Riders stand on a fold-down steel board at the back of a floor scrubber, often in wet or oily shoes. The board needs a non-slip surface for a 1,000 N rider.

Take distances from the hinge axis and from the board's middle. A foot pedal is centred at 230 from the hinge and 105 to the right. Its foot plate is 70 wide and 102 long. Its 3 mm lead runs straight back toward the hinge, 127 right of the middle, and must not be trodden on. Within 89 of the middle the board is cut away up to 111 from the hinge; beside this cut-out it reaches to 17 from the hinge, and the lead lies on it from 35 on. A finger notch starts at 317. Two magnets of 25 mm diameter stand at 263, 187 each side of the middle. 200 a year.

Nitrile rubber keeps its shape in oil, so the tread is one 5 mm sheet of it, bought ribbed, cut flat and glued down. It needs no mould.

It is 330 mm wide, which leaves 9.5 mm to each magnet. It runs from 121 to 303 mm from the hinge, 10 clear of the cut-out and 14 clear of the finger notch. On each side of the cut-out, between 99 and 165 mm from the middle, a strip of it runs on to 35 mm from the hinge. The corners are rounded to 12 mm so that they do not lift.

An 80 × 112 window leaves 5 mm all round the pedal's foot plate, so the pedal can be unscrewed without peeling the rubber. From it a 10 mm slot runs out to the edge on the hinge side, through the right-hand strip. The 3 mm lead lies in this slot, 2 mm below the top. In a 3 mm sheet it would lie level with the rubber, and a shoe that presses the rubber down would also press on the lead. Without the strip, the lead would lie bare on the steel from 121 down to 35 mm from the hinge, where toes tread on it.

Smooth rubber slips under a film of water or oil, so the sheet has ribs across the board, 1 mm high and within the 5 mm. They are drawn 7 mm wide and 3 mm apart, but a stock sheet's own spacing will do. Its grip with wet and oily soles is to be tested.

CAD program (CadQuery, mm):

```python
"""Tread. x runs right from the board's middle, and y away from the hinge, whose axis is at y = 155. Shoes tread on the ribs at z = -2; the face at z = 3 is glued down."""

import cadquery as cq

STEP_TOP = 498
STEP_NOTCH = (89, 266)
PEDAL_AT = (105, 385)
PEDAL_SIZE = (70, 70, 18)
UNIT_TAB = 9
TREAD_T, GLUED_Z = 5, 3  # 2 thicker than the pedal's lead
LEAD_START = 190  # from here on the lead lies on the board
GROOVES = (27, 10, 3, 1)  # number, pitch, width and depth; the ribs stand between them


def unit_foot(size):
    return size[0], size[1] + 2 * UNIT_TAB + 14


(x, z), (wide, long) = PEDAL_AT, unit_foot(PEDAL_SIZE)
count, pitch, groove, deep = GROOVES
bottom = GLUED_Z - TREAD_T

# A strip on each side of the board's cut-out runs on toward the hinge
half = [(STEP_NOTCH[0] + 10, STEP_NOTCH[1] + 10), (STEP_NOTCH[0] + 10, LEAD_START), (165, LEAD_START), (165, STEP_TOP - 40)]
tread = (
    cq.Workplane("XY", origin=(0, 0, bottom))
    .polyline(half + [(-a, b) for a, b in reversed(half)])
    .close()
    .extrude(TREAD_T)
    .edges("|Z")
    .fillet(12)
)

pedal_opening = (
    cq.Workplane("XY", origin=(x, z, bottom))
    .rect(wide + 10, long + 10)
    .extrude(TREAD_T)
    .edges("|Z")
    .fillet(8)
)
lead_slot = (
    cq.Workplane("XY", origin=(x + 17, LEAD_START - 10, bottom))
    .rect(10, z - (LEAD_START - 10), centered=False)
    .extrude(TREAD_T)
)
grooves = (
    cq.Workplane("XY", origin=(0, (LEAD_START + STEP_TOP - 40) / 2, bottom))
    .rarray(1, pitch, 1, count)
    .rect(340, groove)
    .extrude(deep)
)

result = tread.cut(pedal_opening).cut(lead_slot).cut(grooves)
```
